Inside a teaching rover's body, bundles of motor wires must be held so that a tug of about 20 N on the suspension side never reaches the circuit board's plugs. This part is the upper jaw, closing on a fixed lower jaw 8 mm wide whose top face passes through the bundles' centres. Measured along the jaw from its middle, 3.3 mm bundles cross at ±11.55 and ±26.55 mm and 3.5 mm bundles at ±19.05 mm; one place may stay empty. The lower jaw has a half-round groove under each place, 0.3 mm less in diameter than the bundle. The lower jaw has M3 threads, 4 mm deep, at 0 and ±38.1 mm. The jaw is fitted from above with the wires in place, indoors or in dry weather up to 35 °C, and 40 are needed a year.

The wires must be squeezed without being cut, and the load is small, so a printed PLA bar is enough. It is 84.2 mm long, 8 mm wide and 6 mm high.

Six half-round grooves match the bundles. Each is 0.3 mm under its bundle's diameter, 3.0 and 3.2 mm, so the closed jaws press on the insulation all round. How much pull that holds is to be tested.

Three 3.4 mm holes take the screws. The middle one stops the bar from bowing between the ends, which would loosen the inner bundles. An M3 x 10 screw passes the 6 mm bar and fills the 4 mm thread.

The pattern is symmetrical, so the bar fits either way round. It prints on its flat outer face with the grooves upward, and needs no support.

The model, in FreeCAD:

```python
"""Cord grip cap, modelled as it prints, with the grooves up; it is turned over to fit. Its length runs along y from the middle, and the jaws meet at z = 0."""

import FreeCAD as App
import Part
from FreeCAD import Vector

PITCH = 19.05
CELL = 2 * PITCH
CLEAR = 3.4
PIVOT_Y = PITCH
CABLE_HOLES = (PIVOT_Y, PIVOT_Y + CELL)
CORES_D = {"drive": 3.3, "steering": 3.5}
GRIP = (8, 6)
GRIP_PITCH = 7.5
GRIP_SQUEEZE = 0.3
GRIP_SEATS = {-1: "drive", 0: "steering", 1: "drive"}          # the three bundles of each group, from its middle
GRIP_SCREWS = [(0, k * CELL) for k in (-1, 0, 1)]
GRIP_Y = sum(CABLE_HOLES) / 2


def drill(part, at, along, d, depth):
    """Cuts a round hole from a point, along a direction, out of the part."""
    return part.cut(Part.makeCylinder(d / 2, depth, Vector(*at), Vector(*along)))


hole = CLEAR

width, height = GRIP
length = 2 * CELL + width
jaw = Part.makeBox(width, length, height, Vector(-width / 2, -length / 2, -height))
for y in CABLE_HOLES:
    for k, kind in GRIP_SEATS.items():
        jaw = drill(jaw, (-width / 2, y - GRIP_Y + k * GRIP_PITCH, 0), (1, 0, 0), CORES_D[kind] - GRIP_SQUEEZE, width)
for x, y in GRIP_SCREWS:
    jaw = drill(jaw, (x, y, 0), (0, 0, -1), hole, height)

result = jaw
Part.show(result)
```
